- Joins a robot's upper arm to its forearm and holds the forearm's roll drive.
- Datum: elbow axis on the middle plane; x forward, y left, z up.
- It swings in a fork whose inner faces are at y ±64.
- Left: elbow reducer, 86 mm body, entering from outside. Its 63 mm output seats at y 35, with eight M8 on 42 mm and a 5 mm dowel at x −27.5.
- Right: bearing 65 × 85 × 10, outer face at y −56. Wiring enters through it.
- Front, on an axis at z 30: roll reducer, 90 mm, seated at x 66 with twelve M3 on 84 mm. The forearm tube meets x 100 with four M6 at ±35, ±42 from that axis.
- Roll motor: 40 mm square, 102 mm long, face at x 28, axis at y −10, z −27; its 3 mm plate is screwed on from behind.
- Rear cover on x −52.
- Under that cover: gyro board on x −52, four M3 at y 18 and 42, z −6 and 34; earth screw M4 on x −52 at y 22, z 52; wiring bracket on x −48, two M4 at y −43, z 15 and 37.
- Heat pad, 28 × 50 mm and 3 mm thick as squeezed, between the roll motor's underside and the housing, centred at x −7; it carries 25 W.
- Lamp M12 × 1 on top, above the elbow axis, seated at z 86.5.
- Loads: 217 N·m at the elbow, 55 N·m in roll; 16 kN crash force 70 mm from the elbow axis.
- 600 yearly.

Two drives and a wiring path share this body, so it is a box open to left, right, front and rear. It is cast in A356. One sand core shapes the room behind the right, front and rear openings; the left pocket ends at a closed web, so the mould half itself forms it. Five-sided machining places the seats.

The side faces lie at y ±56, leaving 8 mm to each fork ear. A 6 mm steel stop fits in that gap on the left, over metal left solid to take the crash force.

The elbow output bolts to a 9 mm web at y 26 to 35. Its M8 heads are reached through the right-hand bearing opening, so the reducer can be fitted with the housing already in the fork. The roll motor must go in afterwards, for it covers the lower four heads. General walls are 5 to 7 mm.

The 90 mm front bore runs from x 100 back to x 66. It centres the roll reducer at its floor and the forearm tube's spigot at its mouth, so both share one cut.

The motor plate's two seats face rearward, where a driver reaches them with the cover off.

The part in FreeCAD (millimetres):

```python
"""Elbow housing."""

import math
import FreeCAD as App
import Part
from FreeCAD import Vector

ELBOW_OFFSET = 30
DRAFT = 1.2  # degrees; every casting parts on its plane y = 0
STOCK = 3  # on cast faces that are machined
TIGHT_SEAT = 0.01
LEAD = 0.5  # lead-in chamfer
PITCH = {3: 0.5, 4: 0.7, 5: 0.8, 6: 1, 8: 1.25, 10: 1.5, 12: 1, 16: 1.5}  # fine from M12 up
FORK_EAR = (64, 72, 90)  # inner face, floor, rim
J3_STOP = {"inner": 61, "outer": 79, "start": -24, "end": 54.5, "thick": 6, "screws": (-12, 42.5), "size": 5,
           "dowels": (-1, 31.5), "dowel": (10, 16)}
DOWEL_HOLE_UNDER = 0.02
ELBOW_FRONT, ELBOW_REAR, ELBOW_HALF, ELBOW_TOP, ELBOW_WALL = 100, 52, 56, 87, 5
ELBOW_ROWS = [  # x, half width, bottom, top, bevel across, bevel down, corner radius
    (-58, 58, -62, 81, 20, 26, 8), (-30, 58, -62, 87, 21, 28, 6), (0, 58, -62, 88, 22, 30, 5), (28, 58, -61, 88, 22, 30, 5),
    (52, 58, -53, 88, 22, 30, 5), (76, 58, -31, 87, 22, 30, 5), (90, 58, -27, 87, 22, 30, 5), (106, 58, -27, 87, 22, 30, 5)]
DOME_SCREWS = [(-40, -36), (40, -36), (-44, 52), (44, 52)]
LAMP_AT = 0
TUBE_SCREWS = [(u, v) for u in (-35, 35) for v in (-42, 42)]
BEARINGS = {"6813": (65, 85, 10)}
MOTOR_150 = {"side": 40}
PLATE_J4 = {"thick": 3, "slots": [(-7, -27), (4, 27)]}
BELTS = {"J4": {"pitch": 3, "length": 240, "driven": 50, "driver": 32}}
J4_MOTOR_FACE = 28
HEAT_PAD, HEAT_PAD_GAP, HEAT_PAD_AT = (28, 50), 3, -35
J4_REDUCER = {"d": 90, "outer_bolts": {"pcd": 84, "count": 12, "phase": 15}}
J4_SEAT = 66
J3_REDUCER = {"flange": 10, "body": 86, "length": 47, "output_d": 63, "output_bolts": {"pcd": 42, "count": 8, "phase": 22.5}}
BRACKET_WIDTH = 34
BRACKET_HOLES = [(0, -11), (0, 11)]
ELBOW_BRACKET_AT = (43, 26)
ELBOW_BRACKET_SEAT = 48
GYRO_BOARD_AT = (-30, 14)
GYRO_HOLES = [(u, v) for u in (-12, 12) for v in (-20, 20)]


def frame(origin, z, x):
    x, z = Vector(*x), Vector(*z)
    return App.Placement(Vector(*origin), App.Rotation(x, z.cross(x), z, "ZXY"))


def pos(x, y, z=0):
    return App.Placement(Vector(x, y, z), App.Rotation())


def placed(shape, at):
    return shape.transformed(at.toMatrix())


def polar(r, angle):
    return r * math.cos(math.radians(angle)), r * math.sin(math.radians(angle))


def circle_of(bolts):
    return [polar(bolts["pcd"] / 2, bolts["phase"] + k * 360 / bolts["count"]) for k in range(bolts["count"])]


def shifted(points, u=0, v=0):
    return [(a + u, b + v) for a, b in points]


def housing_bore(number):
    return BEARINGS[number][1] - TIGHT_SEAT


def pitch_radius(pitch, teeth):
    return pitch * teeth / math.tau


def centres(belt):
    """The centre distance at which a stock belt is tight."""
    straight = belt["length"] - belt["pitch"] * (belt["driven"] + belt["driver"]) / 2
    step = pitch_radius(belt["pitch"], belt["driven"] - belt["driver"])
    return (straight + math.sqrt(straight**2 - 8 * step**2)) / 4


ORIGIN = (0, 0, 0)
FLIP = App.Placement(Vector(), App.Rotation(Vector(1, 0, 0), 180))
HALF_TURN = App.Placement(Vector(), App.Rotation(Vector(0, 0, 1), 180))
UP = App.Placement()
FRONT, REAR = frame(ORIGIN, (1, 0, 0), (0, 1, 0)), frame(ORIGIN, (-1, 0, 0), (0, -1, 0))
LEFT, RIGHT = frame(ORIGIN, (0, 1, 0), (-1, 0, 0)), frame(ORIGIN, (0, -1, 0), (1, 0, 0))
J4_AXIS = pos(0, 0, ELBOW_OFFSET) * FRONT
SPAN = {joint: centres(belt) for joint, belt in BELTS.items()}
J4_BELT = J4_AXIS * App.Placement(Vector(), App.Rotation(Vector(0, 0, 1), -100))  # x toward the motor
EARTH_SEATS = {"Elbow housing": REAR * pos(-22, 52, ELBOW_REAR)}


def rounded_wire(points, radii):
    """A closed polygon in the plane z = 0 with a radius at each corner, as far as its sides allow."""
    points = [Vector(*p) for p in points]
    radii = radii if isinstance(radii, (list, tuple)) else [radii] * len(points)
    turns = []
    for k, (corner, r) in enumerate(zip(points, radii)):
        if not r:
            turns.append((corner,) * 3)
            continue
        after = (k + 1) % len(points)
        back, on = points[k - 1] - corner, points[after] - corner
        half = back.getAngle(on) / 2
        reach = min(r / math.tan(half), back.Length * (0.48 if radii[k - 1] else 0.95), on.Length * (0.48 if radii[after] else 0.95))
        back.normalize()
        on.normalize()
        inward = (back + on).normalize() * (reach * math.tan(half) * (1 / math.sin(half) - 1))
        turns.append((corner + back * reach, corner + inward, corner + on * reach))
    edges = []
    for turn, following, r in zip(turns, turns[1:] + turns[:1], radii):
        if r:
            edges.append(Part.Arc(*turn).toShape())
        edges.append(Part.LineSegment(turn[2], following[0]).toShape())
    return Part.Wire(edges)


def rounded(points, radii=0):
    return Part.Face(rounded_wire(points, radii))


def oblong(size, r, centre=(0, 0)):
    a, b = size[0] / 2, size[1] / 2
    return rounded(shifted([(-a, -b), (a, -b), (a, b), (-a, b)], *centre), r)


def disc(d):
    return Part.Face(Part.Wire([Part.makeCircle(d / 2)]))


def stop_radius(stop):
    return (stop["inner"] + stop["outer"]) / 2


def on_stop(stop, angles):
    return [polar(stop_radius(stop), angle) for angle in angles]


def sector(stop, grow=0):
    """The outline of a stop with radial ends and rounded corners."""
    inner, outer, wider = stop["inner"] - grow, stop["outer"] + grow, math.degrees(grow / stop["outer"])
    start, end, r = stop["start"] - wider, stop["end"] + wider, 1.5 + grow

    def corner(radius, centre_radius, angle, side):
        turned = angle + side * math.degrees(math.asin(r / centre_radius))
        centre = Vector(*polar(centre_radius, turned))
        on_arc = Vector(*polar(radius, turned))
        on_end = Vector(*polar(math.sqrt(centre_radius**2 - r**2), angle))
        middle = centre + (on_arc + on_end - centre * 2).normalize() * r
        return on_end, middle, on_arc

    a, b = corner(outer, outer - r, start, 1), corner(outer, outer - r, end, -1)
    c, d = corner(inner, inner + r, end, -1), corner(inner, inner + r, start, 1)
    outside, inside = (Vector(*polar(radius, (start + end) / 2)) for radius in (outer, inner))
    curves = [Part.Arc(*a), Part.Arc(a[2], outside, b[2]), Part.Arc(*b[::-1]), Part.LineSegment(b[0], c[0]),
              Part.Arc(*c), Part.Arc(c[2], inside, d[2]), Part.Arc(*d[::-1]), Part.LineSegment(d[0], a[0])]
    return Part.Wire([curve.toShape() for curve in curves])


def prism(face, start, end, at=UP):
    """The face drawn from level start to level end of a frame."""
    return placed(face.translated(Vector(0, 0, start)).extrude(Vector(0, 0, end - start)), at)


def even(rows, count):
    """Rows at even steps, on curves that pass through the given ones and never overshoot them."""
    steps = [math.hypot(b[0] - a[0], max(abs(v - u) for u, v in zip(a[1:4], b[1:4]))) for a, b in zip(rows, rows[1:])]
    rates = [[(v - u) / h for u, v in zip(a, b)] for a, b, h in zip(rows, rows[1:], steps)]
    slopes = [rates[0], *([2 * p * q / (p + q) if p * q > 0 else 0 for p, q in zip(a, b)] for a, b in zip(rates, rates[1:])), rates[-1]]
    out = []
    for i in range(count):
        s, k = i * sum(steps) / (count - 1), 0
        while k < len(steps) - 1 and s > steps[k]:
            s, k = s - steps[k], k + 1
        t, h = s / steps[k], steps[k]
        out.append([(1 + 2 * t) * (1 - t) ** 2 * a + t * (1 - t) ** 2 * h * p + t * t * (3 - 2 * t) * b + t * t * (t - 1) * h * q
                    for a, b, p, q in zip(rows[k], rows[k + 1], slopes[k], slopes[k + 1])])
    return out


def octagon(x, half, bottom, top, across, down, r):
    """A section of the elbow or forearm: a bevelled square whose top and bottom fall away from the parting."""
    fall = (half - across) * math.tan(math.radians(1.5 * DRAFT))
    side = [(half - across, bottom + fall), (half, bottom + down), (half, top - down), (half - across, top - fall)]
    points = [(0, bottom), *side, (0, top), *((-u, v) for u, v in side[::-1])]
    return placed(rounded_wire(points, [0, r, r, r, r] * 2), FRONT * pos(0, 0, x))


def lofted(section, rows, count):
    return Part.makeLoft([section(*row) for row in even(rows, count)], True, False, False, 8)


DRILL_POINT = 140


def clearance(size):
    return {3: 3.4, 4: 4.5, 5: 5.5, 6: 6.6, 8: 9, 10: 11}[size]


def drill_for(d, depth, kind, through):
    """Diameter of the drill, and the depth to which it cuts its full diameter."""
    if kind == "tap":
        return round(d - PITCH[d] + 0.001, 1), depth + (3.7 if through else 3) * PITCH[d]
    if kind == "ream":
        return round(d - 0.2, 1), depth + 0.6 + 0.5 * through
    return d, depth + 0.5 * through


def spun(points):
    """The solid that a half section (radius, z) sweeps round z."""
    outline = Part.makePolygon([Vector(r, 0, z) for r, z in [*points, points[0]]])
    return Part.Face(outline).revolve(Vector(0, 0, 0), Vector(0, 0, 1), 360)


def hole_form(d, depth, kind, through):
    r, (drill, deep) = d / 2, drill_for(d, depth, kind, through)
    full = depth + through * (2 * PITCH[d] if kind == "tap" else 0.5)
    pilot = [(drill / 2, -full), (drill / 2, -deep)] if drill < d else []
    return spun([(0, 1), (r, 1), (r, -full), *pilot, (0, -deep - drill / 2 / math.tan(math.radians(DRILL_POINT / 2)))])


def holes(at, top, points, d, depth, kind, through):
    form = hole_form(d, depth, kind, through)
    return [placed(form, at * pos(u, v, top)) for u, v in points]


def tapped(at, top, points, size, depth, through=False):
    return holes(at, top, points, size, depth, "tap", through)


def reamed(at, top, points, d, depth, through=False):
    return holes(at, top, points, d, depth, "ream", through)


def drilled(at, top, points, size, depth):
    """Clearance holes right through."""
    return holes(at, top, points, clearance(size), depth, "drill", True)


def facing(at, level, size, centre=(0, 0)):
    return prism(oblong(size, 0, centre), level, level + 4 * STOCK, at)


def pocket(at, top, floor, size, radius, centre=(0, 0)):
    return prism(oblong(size, radius, centre), floor, top + 1, at)


def bore(at, d, top, floor, fit=False, centre=(0, 0)):
    r = d / 2
    mouth = [(r, top - LEAD), (r + LEAD + 0.2, top + 0.2), (0, top + 0.2)] if fit else [(r, top + 1), (0, top + 1)]
    return placed(spun([(0, floor), (r, floor), *mouth]), at * pos(*centre))


def machine(part, cuts):
    """Cuts the features from the part."""
    for tool in cuts:
        part = part.cut(tool)
    return part


J3_PIN = (27.5, 0)


def stop_pad(stop, at, root, top):
    return Part.makeLoft([placed(sector(stop, grow), at * pos(0, 0, level)) for level, grow in ((root, 2.5), (top, 0.5))], True, True)


J3_OUTPUT = FORK_EAR[1] + J3_REDUCER["flange"] - J3_REDUCER["length"]
J3_WEB = J3_OUTPUT - 9
J4_PLATE_SEAT = J4_MOTOR_FACE + PLATE_J4["thick"]
HEAT_BED = J4_BELT * pos(SPAN["J4"] + MOTOR_150["side"] / 2 + HEAT_PAD_GAP, 0, J4_MOTOR_FACE + HEAT_PAD_AT) * REAR
ON_ELBOW_BRACKET = REAR * pos(*ELBOW_BRACKET_AT, ELBOW_BRACKET_SEAT)
J4_PLATE_SCREWS = [(-p.y, p.z) for p in ((J4_BELT * pos(SPAN["J4"] + u, v)).Base for u, v in PLATE_J4["slots"])]


def elbow_skin():
    skin = lofted(octagon, ELBOW_ROWS, 24)
    height = ELBOW_HALF + 2.5 - 30
    boss = Part.makeCone(51, 51 - height * math.tan(math.radians(2)), height, Vector(0, 0, 30))
    for side in (LEFT, RIGHT):
        skin = skin.fuse(placed(boss, side))
    return skin.fuse(stop_pad(J3_STOP, RIGHT, 0, -ELBOW_HALF - 2.5)).removeSplitter()


def elbow_room():
    wall, seat = ELBOW_WALL, BEARINGS["6813"]
    rows = [(x, half - wall - 2, bottom + wall, top - wall - 2, across - 4, down - 4, 8) for x, half, bottom, top, across, down, _ in ELBOW_ROWS[:5]]
    rows = [(-ELBOW_REAR - 12, *rows[0][1:]), *rows[1:-1], (J4_SEAT - 14, *rows[-1][1:])]
    shelf = [(-60, -11), (-13, -11), (-13, 95), (-60, 95)]  # carries the gyro board and the earth screw
    metal = [
        prism(disc(100), J3_WEB - 2, 70, LEFT),
        prism(Part.Face(sector(dict(J3_STOP, inner=45), 3)), -40, -70, RIGHT),  # metal under the stop
        prism(disc(seat[1] + 10), ELBOW_HALF - seat[2] - 2, 70, RIGHT),
        *(prism(oblong((24, 11), 5, (u + math.copysign(6.5, u), v)), ELBOW_REAR - 16, 80, REAR) for u, v in DOME_SCREWS),
        *(prism(oblong((28, 12), 5, (u + math.copysign(8, u), v)), -J4_SEAT, 2 - J4_PLATE_SEAT, REAR) for u, v in J4_PLATE_SCREWS),
        prism(rounded(shelf, 5), ELBOW_REAR - 8, 80, REAR),
        prism(oblong((22, BRACKET_WIDTH), 3, (5, 0)), -7, 2, ON_ELBOW_BRACKET),
        prism(oblong([size + 4 for size in HEAT_PAD], 3), -15, 0, HEAT_BED)]
    openings = [
        prism(disc(56), J4_MOTOR_FACE + 1, J4_SEAT + 5, J4_AXIS),
        prism(disc(J4_REDUCER["d"] - 2 * STOCK), J4_SEAT + 2, ELBOW_FRONT + 12, J4_AXIS),
        prism(disc(J3_REDUCER["body"] - 2), J3_OUTPUT + 5, 70, LEFT),
        prism(disc(seat[1] - 10), ELBOW_HALF - seat[2] - 3, 70, RIGHT)]
    room = lofted(octagon, rows, 10)
    for solid in metal:
        room = room.cut(solid)
    for solid in openings:
        room = room.fuse(solid)
    return room.removeSplitter()


ELBOW_CUTS = [
    # left side
    facing(LEFT, ELBOW_HALF, (170, 130), (-24, 6)),
    # J3 reducer room
    bore(LEFT, J3_REDUCER["body"] + 3, ELBOW_HALF, J3_OUTPUT + 3),
    # J3 output seat
    bore(LEFT, J3_REDUCER["output_d"], J3_OUTPUT + 3, J3_OUTPUT, True),
    # J3 output
    *drilled(LEFT, J3_OUTPUT, circle_of(J3_REDUCER["output_bolts"]), 8, 11),
    # J3 dowel
    *reamed(LEFT, J3_OUTPUT, [J3_PIN], 5, 6.2),
    # stop
    *tapped(LEFT, ELBOW_HALF, [(-u, v) for u, v in on_stop(J3_STOP, J3_STOP["screws"])], J3_STOP["size"], 11.5),
    # stop dowels
    *reamed(LEFT, ELBOW_HALF, [(-u, v) for u, v in on_stop(J3_STOP, J3_STOP["dowels"])],
            J3_STOP["dowel"][0] - DOWEL_HOLE_UNDER, J3_STOP["dowel"][1] - J3_STOP["thick"]),
    # right side
    facing(RIGHT, ELBOW_HALF, (170, 130), (24, 6)),
    # cable opening
    bore(RIGHT, 80, ELBOW_HALF, ELBOW_HALF - 13),
    # J3 support bearing seat
    bore(RIGHT, housing_bore("6813"), ELBOW_HALF, ELBOW_HALF - BEARINGS["6813"][2], True),
    # J3 screw seats
    bore(RIGHT, 60, 2 - J3_WEB, -J3_WEB),
    # front
    facing(J4_AXIS, ELBOW_FRONT, (125, 125)),
    # J4 seat
    bore(J4_AXIS, J4_REDUCER["d"], ELBOW_FRONT, J4_SEAT, True),
    # J4 case
    *tapped(J4_AXIS, J4_SEAT, circle_of(J4_REDUCER["outer_bolts"]), 3, 7),
    # forearm tube
    *tapped(J4_AXIS, ELBOW_FRONT, TUBE_SCREWS, 6, 15),
    # rear
    facing(REAR, ELBOW_REAR, (125, 155), (0, 10)),
    # motor plate seat
    *(pocket(J4_BELT * FLIP, 2 - J4_PLATE_SEAT, -J4_PLATE_SEAT, (21, 24), 8.5, (SPAN["J4"] + u, math.copysign(5, v) - v)) for u, v in PLATE_J4["slots"]),
    # motor plate
    *tapped(REAR, -J4_PLATE_SEAT, J4_PLATE_SCREWS, 4, 10),
    # cover
    *tapped(REAR, ELBOW_REAR, DOME_SCREWS, 4, 10.5),
    # bracket seat
    pocket(ON_ELBOW_BRACKET, 2, 0, (16, BRACKET_WIDTH + 6), 3.2, (-1.5, 0)),
    # bracket
    *tapped(ON_ELBOW_BRACKET * HALF_TURN, 0, BRACKET_HOLES, 4, 7, True),
    # gyro board
    *tapped(REAR, ELBOW_REAR, shifted(GYRO_HOLES, *GYRO_BOARD_AT), 3, 9.5, True),
    # earth
    *tapped(EARTH_SEATS["Elbow housing"], 0, [(0, 0)], 4, 9, True),
    # lamp seat
    bore(UP, 22, ELBOW_TOP + 1, ELBOW_TOP - 0.5, False, (LAMP_AT, 0)),
    # lamp
    *tapped(UP, ELBOW_TOP - 0.5, [(LAMP_AT, 0)], 12, 6, True)]

housing = machine(elbow_skin().cut(elbow_room()), ELBOW_CUTS)

result = housing.removeSplitter()
Part.show(result)
```
